A 1.2 kg camera quadcopter stands on four of these, one on each diagonal. Measure r outward from the craft's vertical axis and z up from the ground.

- Seat: the underside of a 1.6 mm plate at z 147.5, ending at r 61.
- Fixing: two M2.5 x 10 screws from below at r 55, 10.25 mm either side, with 6 x 0.5 mm washers. Their 4 mm threads start at the plate's top. Each clamps with 300 N.
- The plate has a window for locating: 13.5 (radial) x 10 mm, corners R1, centred at r 49.5.
- Solder stands up to 0.7 mm below the plate inside r 41.
- The foot must stand beyond r 100, for slopes.
- Camera space: nothing inside r 50 below z 130.
- Worst landing: 30 N upward on a foot that slides freely.
- A cable tie and an 8 mm strap must find a hold.
- Outdoor use; 200,000 a year.

The volume pays for a mould, and ABS gives a tough, light leg. Sunlight makes plain ABS brittle, so the grade must be black and UV-stabilised. It lies on its side in the tool, so windows and recesses draw straight. One slide forms the seating face and its holes.

The blade bows out from the seat to a sole at r 137.5 to 149.5, clear of the camera. The landing bends the head with 30 x (143.5 - 55) = 2.7 N m. The head is therefore 4.3 mm thick, on a keel that flares into the 10 mm wide blade. The shin is an I-section with a 4.4 mm web. Stress is estimated at 36 MPa against a yield of about 40, so this needs testing.

Under the washers 4 mm remains, which leaves 3.9 mm of screw in the thread. The washers press with 300 / 21.7 = 14 MPa. A hollow spigot 1.2 mm high fits the window with 0.15 mm of play a side, and the head's tip is cut back 1 mm under the solder. A T-slot takes the cable tie and a 10 x 3.5 mm slot the strap.

The model, in build123d:

```python
"""Landing leg."""

import math
from build123d import *

LEG_H = 147.5                       # floor to the underside of the power plate
LOWER_SCREWS = [(55, side * 20.5 / 2) for side in (1, -1)]
DRAFT, FINE_DRAFT = 1, 0.6
LEAD_IN = 0.3
SPIGOT_H, SPIGOT_WALL, SPIGOT_PLAY = 1.2, 1.5, 0.15  # on the leg's head, in the power plate's seat window
LEG_W, LEG_FLANGE, LEG_RIB_T, LEG_EDGE_R = 10, 1.6, 2, 0.5
LEG_WEB_T = 4.4
BACK_X, BACK_R, KNEE, KNEE_R = 69.5, 15, (109, 122), 15
SHIN, ANKLE, ANKLE_R = (136, 66), (145, 5), 3
TOE_X, TOE_H, HEEL_X, SOLE_R = 149.5, 2, 137.5, 0.8
CALF, HOLLOW, CHIN, CHIN_R = (131, 53), (111.5, 97), (58, 132), 6
RECESS_TOP, RECESS_TOP_ANGLE, RECESS_END, RECESS_R = (104.5, 116), 52, 2.5, 1.8
RECESS_RIBS = [((124, 83.5), 25), ((137, 45.5), 12)]   # centre, slope
THIGH_ANGLE = -33
LEG_WINDOWS = [((70.5, 137), 17.5, 9.5, 4.5, -24), ((94, 124), 18.5, 8.5, 3.5, -35), ((81, 129), 3.5, 3, 1, -30)]  # centre, length, width, radius, slope
NOTCH, NOTCH_W, NOTCH_BAR = (84.3, 135.3), 1.8, 3.2
STRAP_X, STRAP_L, STRAP_W, STRAP_R = 69.5, 10, 3.5, 1.2
HEAD_X, HEAD_CORNER_X, HEAD_END_X, HEAD_W, HEAD_R = 36.5, 46, 60.5, 28.5, 2
HEAD_T = 4.3
HEAD_HOLE_D, SPOT_D, SPOT_T = 2.9, 6.6, 4   # flat seats for the washers, and the ABS left under them
SPARE_HOLES = [(44, side * 14 / 2) for side in (1, -1)]
NECK_R = 4
VIA_RELIEF_X, VIA_RELIEF_H = 42, 1  # the head's tip stays clear of the solder pads' vias
HEAD_CORE_H = 1.5                   # the head is hollowed inside the spigot
KEEL_CORE_X, KEEL_CORE_L, KEEL_CORE_W, KEEL_CORE_H = 56, 7, 2.5, 6
KEEL_TIP_T, KEEL_T, KEEL_FLARE_X, KEEL_FLARE_R, KEEL_BLEND_R = 2.5, 4.5, 50, 10, 2.5   # the keel flares into the blade
KEEL_TIP_H, KEEL_H, THROAT_R = 5, 10.5, 3   # from the seat, at the tip and at the chin
SEAT_WINDOW_X, SEAT_WINDOW_L, SEAT_WINDOW_W, SEAT_WINDOW_R = 49.5, 13.5, 10, 1


def tan(degrees):
    return math.tan(math.radians(degrees))


def downward(z):
    """A sketch plane at that height which extrudes toward the floor."""
    return Plane((0, 0, z), x_dir=(1, 0, 0), z_dir=(0, 0, -1))


def drafted(faces, depth, angle=DRAFT):
    """Prisms on these faces, each narrowing away from its face by the draft angle."""
    prisms = []
    for face in faces:
        plane = Plane(face)
        with BuildPart() as prism:
            extrude(face, amount=depth)
            draft([f for f in prism.faces() if abs(f.normal_at().dot(plane.z_dir)) < 0.5], plane, angle)
        prisms.append(prism.part.solid())
    return prisms


def corners(sketch, *points):
    """The corners of a sketch that lie nearest to these points."""
    return [sketch.vertices().sort_by_distance((*point, 0))[0] for point in points]


def leg_profile():
    """The bowed blade from the side: back, knee, shin, toe, calf and chin."""
    with BuildSketch() as side:
        with BuildLine():
            Polyline(CHIN, (CHIN[0], LEG_H), (BACK_X, LEG_H), KNEE)
            ThreePointArc(KNEE, SHIN, ANKLE)
            Polyline(ANKLE, (TOE_X, TOE_H), (TOE_X, 0), (HEEL_X, 0))
            calf = ThreePointArc((HEEL_X, 0), CALF, HOLLOW)
            TangentArc(HOLLOW, CHIN, tangent=calf % 1)
        make_face()
        for point, radius in ((CHIN, CHIN_R), ((BACK_X, LEG_H), BACK_R), (KNEE, KNEE_R), (ANKLE, ANKLE_R)):
            fillet(corners(side, point), radius)
        fillet(corners(side, (TOE_X, TOE_H), (TOE_X, 0), (HEEL_X, 0)), SOLE_R)
    return side.sketch


def leg_windows():
    """Three windows through the thigh, and the T-slot that takes a cable tie."""
    with BuildSketch() as windows:
        for centre, length, width, radius, slope in LEG_WINDOWS:
            with Locations(centre):
                RectangleRounded(length, width, radius, rotation=slope)
        with Locations(NOTCH):
            SlotOverall(NOTCH_BAR, NOTCH_W, rotation=THIGH_ANGLE)
            Rectangle(NOTCH_W, LEG_W, rotation=THIGH_ANGLE, align=(Align.CENTER, Align.MIN))
    return windows.sketch


def leg_recesses(profile):
    """Three long recesses that leave the shin an I-section."""
    with BuildSketch() as recesses:
        add(offset(profile, -LEG_FLANGE - RECESS_R, mode=Mode.PRIVATE))
        with Locations(RECESS_TOP):
            Rectangle(LEG_H, LEG_H, rotation=RECESS_TOP_ANGLE, align=(Align.CENTER, Align.MIN), mode=Mode.SUBTRACT)
        for centre, slope in RECESS_RIBS:
            with Locations(centre):
                Rectangle(2 * LEG_W, LEG_RIB_T + 2 * RECESS_R, rotation=slope, mode=Mode.SUBTRACT)
        with Locations((HEEL_X, 0)):
            Rectangle(LEG_H, 2 * (RECESS_END + RECESS_R), mode=Mode.SUBTRACT)
        offset(amount=RECESS_R)
    return recesses.sketch


def leg_head():
    """Half of the six-sided head that lies under the power plate, as deep as its keel."""
    half, flank, lean = HEAD_W / 2, LEG_W / 2, tan(DRAFT)
    start, end, tip = HEAD_X - 1, HEAD_END_X + NECK_R + 1, half - (HEAD_CORNER_X - HEAD_X)
    outline = [(HEAD_END_X + half * lean, flank), (HEAD_END_X, half), (HEAD_CORNER_X, half), (HEAD_X + tip * lean, tip)]
    throat, chin = (CHIN[0] - 1, LEG_H - KEEL_H), (CHIN[0] + CHIN_R / 2, CHIN[1] + 1)
    with BuildPart() as head:
        with BuildSketch(Plane.XY.offset(LEG_H)) as plan:
            Polygon((HEAD_X, 0), (end, 0), (end, flank), *outline, align=None)
            fillet(corners(plan, outline[0]), NECK_R)
            fillet(corners(plan, *outline[1:]), HEAD_R)
        extrude(amount=CHIN[1] - LEG_H)
        # from the side, the keel deepens from the tip and turns down into the chin
        with BuildSketch(Plane.XZ, mode=Mode.PRIVATE) as side:
            Polygon((start, LEG_H + 1), (start, LEG_H - KEEL_TIP_H), throat, chin, (end + 1, chin[1]), (end + 1, LEG_H + 1), align=None)
            fillet(corners(side, throat), THROAT_R)
        add(drafted([-face for face in side.sketch.faces()], HEAD_W), mode=Mode.INTERSECT)
    return head.part


def beside_keel():
    """The room under that half of the head: the keel flares into the blade, and both blend into the head."""
    start, flank = HEAD_X - 1, LEG_W / 2
    flare = [(KEEL_FLARE_X, KEEL_T / 2), (CHIN[0], flank)]
    with BuildPart() as room:
        with BuildSketch(Plane.XY.offset(LEG_H - HEAD_T)) as plan:
            Polygon((start, KEEL_TIP_T / 2), *flare, (BACK_X, flank), (BACK_X, HEAD_W), (start, HEAD_W), align=None)
            fillet(corners(plan, *flare), KEEL_FLARE_R)
        extrude(amount=CHIN[1] - LEG_H)
        draft(room.faces().sort_by(Axis.Z)[-1], Plane.XZ, FINE_DRAFT)
        fillet([e for e in room.faces().sort_by(Axis.Z)[-1].edges() if e.center().Y < LEG_W], KEEL_BLEND_R)
        # the washer's seat is flat, and runs out to the edge the way the mould opens
        with BuildSketch(Plane.XY.offset(LEG_H - SPOT_T)):
            with Locations(LOWER_SCREWS[0]):
                Circle(SPOT_D / 2)
                Rectangle(SPOT_D, HEAD_W / 2, align=(Align.CENTER, Align.MIN))
        extrude(amount=-HEAD_T)
    return room.part


def leg_blank():
    """The leg before the slide's holes and slot: one half, and its mirror image."""
    profile = leg_profile()
    with BuildPart() as leg:
        add(drafted([-face for face in (Plane.XZ * profile).faces()], LEG_W / 2))
        fillet(leg.edges().group_by(Axis.Y)[-1], LEG_EDGE_R)
        add(leg_head())
        add(beside_keel(), mode=Mode.SUBTRACT)
        add(drafted([-face for face in (Plane.XZ * leg_windows()).faces()], LEG_W, -DRAFT), mode=Mode.SUBTRACT)
        add(drafted((Plane.XZ.offset(-LEG_W / 2) * leg_recesses(profile)).faces(), (LEG_W - LEG_WEB_T) / 2), mode=Mode.SUBTRACT)
        mirror(about=Plane.XZ)
        add(leg_spigot())
    return leg.part


def leg_spigot():
    """The pilot that enters the power plate's seat window, with its lead-in."""
    with BuildPart() as spigot:
        with BuildSketch(Plane.XY.offset(LEG_H)):
            with Locations((SEAT_WINDOW_X, 0)):
                RectangleRounded(SEAT_WINDOW_L - 2 * SPIGOT_PLAY, SEAT_WINDOW_W - 2 * SPIGOT_PLAY, SEAT_WINDOW_R)
        extrude(amount=SPIGOT_H)
        chamfer(spigot.edges().group_by(Axis.Z)[-1], LEAD_IN)
    return spigot.part


def leg_pins():
    """What the slide sinks from above: four screw holes, the strap slot, the head's two hollows and the relief at the tip."""
    with BuildPart() as pins:
        with BuildSketch(downward(LEG_H)):
            with Locations(*LOWER_SCREWS):
                Circle(HEAD_HOLE_D / 2)
        extrude(amount=SPOT_T)
        with BuildSketch(downward(LEG_H)):
            with Locations(*SPARE_HOLES):
                Circle(HEAD_HOLE_D / 2)
        extrude(amount=HEAD_T)
        with BuildSketch(downward(LEG_H), mode=Mode.PRIVATE) as slot:
            with Locations((STRAP_X, 0)):
                RectangleRounded(STRAP_L, STRAP_W, STRAP_R)
        add(drafted(slot.sketch.faces(), LEG_H - LEG_WINDOWS[0][0][1]))
        with BuildSketch(downward(LEG_H + SPIGOT_H), mode=Mode.PRIVATE) as core:
            with Locations((SEAT_WINDOW_X, 0)):
                RectangleRounded(SEAT_WINDOW_L - 2 * SPIGOT_WALL, SEAT_WINDOW_W - 2 * SPIGOT_WALL, HEAD_R)
        add(drafted(core.sketch.faces(), SPIGOT_H + HEAD_CORE_H))
        with BuildSketch(downward(LEG_H + SPIGOT_H), mode=Mode.PRIVATE) as blade:
            with Locations((KEEL_CORE_X, 0)):
                SlotOverall(KEEL_CORE_L, KEEL_CORE_W)
        add(drafted(blade.sketch.faces(), SPIGOT_H + KEEL_CORE_H))
        with BuildSketch(Plane.XZ):
            Polygon((HEAD_X, LEG_H), (HEAD_X, LEG_H - VIA_RELIEF_H), (VIA_RELIEF_X - VIA_RELIEF_H, LEG_H - VIA_RELIEF_H), (VIA_RELIEF_X, LEG_H), align=None)
        extrude(amount=HEAD_W / 2, both=True)
    return pins.part


with BuildPart() as leg:
    add(leg_blank())
    add(leg_pins(), mode=Mode.SUBTRACT)

result = leg.part
```
